A small underwater vehicle is guarded by two upright tube loops, one on each side. This part is the rear half of a loop. Positions are in mm aft of the bow and up from the floor, on tube centres.

- It continues the front half, a 6061 aluminium tube of 16 x 1.5 mm that ends at 185 aft, at heights 8 and 261.
- Three 16 mm cross tubes of the same alloy meet it square from the side, at (208, 261), (485, 8) and (525, 221). Their ends are shaped for straight tube.
- A bracket to the chassis joins its upright at height 121.
- Towing pulls it aft with 84 N at (485, 8) and 137 N at (525, 221).
- It lives in sea water, must be tight when joined up, and gets knocked against hulls and decks.
- 300 are needed a year.

The neighbours fix the tube and the line it follows; the corners are left to choose. I bend it in one piece from 16 x 1.5 mm 6061, so that it welds to the tubes it meets.

The cross tubes need straight tube under their ends. The lower one reaches back to 493 aft, and the one on the upright up to 229. With a centre-line radius of 32 mm the bends start at exactly those points; a larger radius would put the joints on a curve.

Two tube diameters is a tight bend for T6, so the tube is bent freshly quenched and aged to T6 afterwards, before drilling and welding.

The upper pull bends the upright by at most 137 N × 100 mm = 13.7 N m at the bracket, or 60 MPa. That stays below the strength of the softened metal beside a weld.

A 3 mm hole in the top of the lower run lets gas out during welding and is plugged afterwards.

The model, in build123d:

```python
"""Rear hoop."""

from build123d import *

LENGTH = 533
HEIGHT = 269
PIPE_D, PIPE_WALL, CORNER_R = 16, 1.5, 32
LOW_Z, HIGH_Z, STERN_Y = PIPE_D / 2, HEIGHT - PIPE_D / 2, LENGTH - PIPE_D / 2
SEAM_Y = 185
FRAME_VENT_D, FRAME_VENT_AT = 3, 100  # vents for welding, plugged afterwards: the shut frame floats 490 g
DOWN = (Align.CENTER, Align.CENTER, Align.MAX)


def sink(d, depth):
    """A flat-bottomed hole down from the places at hand."""
    Cylinder(d / 2, depth, align=DOWN, mode=Mode.SUBTRACT)


def pipe_along(path, d, bore):
    with BuildPart() as pipe:
        with BuildSketch(Plane(path @ 0, z_dir=path % 0)):
            Circle(d / 2)
            if bore:
                Circle(bore / 2, mode=Mode.SUBTRACT)
        sweep(path=path)
    return pipe.part


with BuildLine(Plane.YZ) as path:
    FilletPolyline((SEAM_Y, LOW_Z), (STERN_Y, LOW_Z), (STERN_Y, HIGH_Z), (SEAM_Y, HIGH_Z), radius=CORNER_R)
with BuildPart() as hoop:
    add(pipe_along(path.wire(), PIPE_D, PIPE_D - 2 * PIPE_WALL))
    with Locations((0, SEAM_Y + FRAME_VENT_AT, PIPE_D + 1)):
        sink(FRAME_VENT_D, PIPE_D / 2)

result = hoop.part
```
